The plate joins a scanner's round adapter to a slotted beam on a mobile robot. Datum: the beam's top face; x across, y forward from the robot's middle; mm.
- Beam: 80 wide, from y -175 to 135, where an upright rises. Two 8 mm slots with M6 nuts run along it at x ±20.
- Adapter: 66 across, on the plate's top at x 0, y -90. It has a locating spigot 24 across and 3 long, and four M5 threads on a 46 circle, on the x and y directions.
- A hand screw rises through the beam on the adapter's axis.
- Another plate hangs 20 above the beam, from y 66 forward.
- The scanner weighs 5.1 kg, with its middle about 120 above this plate. Shocks of 1 g sideways: 6 N m.
- Quantity 12 a year, indoor use.

Two sets of screws work from opposite faces. The adapter's come from below, where the plate must lie flat on the beam; the beam's come from above. Both are therefore countersunk, and 9.53 mm of 6061-T6 leaves solid metal under each head.

The outline, 130 x 260 mm, is laser cut, and the holes are drilled and countersunk afterwards. The plate ends at y 108, clear of the upright, and its top stays 10 mm below the plate above.

Four M6 screws hold it at x ±20, y 0 and -138, on both sides of the scanner's axis. Sideways, 6 N m over the 40 mm between slots is 150 N, shared by two screws.

A 24.3 mm hole takes the 24 mm spigot and places the adapter to within 0.15 mm; the countersunk heads of its four screws then centre it as they are tightened. The hand screw passes through the same hole.

The part in CadQuery (millimetres):

```python
"""Scanner plate."""

import cadquery as cq

PLATE_10 = 9.53
QUARTER = 6.35
CLEAR = {3: 3.4, 4: 4.5, 5: 5.5, 6: 6.6, 8: 9, QUARTER: 7}
SUNK_HEAD = 2.24  # head of an ISO 10642 screw, in diameters
SLOT_PITCH = 40
CORES = (-SLOT_PITCH / 2, SLOT_PITCH / 2)
SCANNER_Y = -90
MOUNT_W, MOUNT_L, MOUNT_Y = 130, 260, -22
MOUNT_SCREWS = [(x, y) for x in CORES for y in (-138, 0)]
SPIGOT_D = 24
ADAPTER_PCD = 46

plate = (
    cq.Workplane("XY", origin=(0, MOUNT_Y, 0))
    .box(MOUNT_W, MOUNT_L, PLATE_10, centered=(True, True, False))
    .edges("|Z")
    .fillet(3)
    .faces(">Z")
    .workplane(origin=(0, 0, PLATE_10))
    .pushPoints(MOUNT_SCREWS)
    .cskHole(CLEAR[6], SUNK_HEAD * 6, 90)
    .faces(">Z")
    .workplane(origin=(0, SCANNER_Y, PLATE_10))
    .hole(SPIGOT_D + 0.3)
    .faces("<Z")
    .workplane(origin=(0, SCANNER_Y, 0))
    .polarArray(ADAPTER_PCD / 2, 0, 360, 4)
    .cskHole(CLEAR[5], SUNK_HEAD * 5, 90)
)

result = plate
```
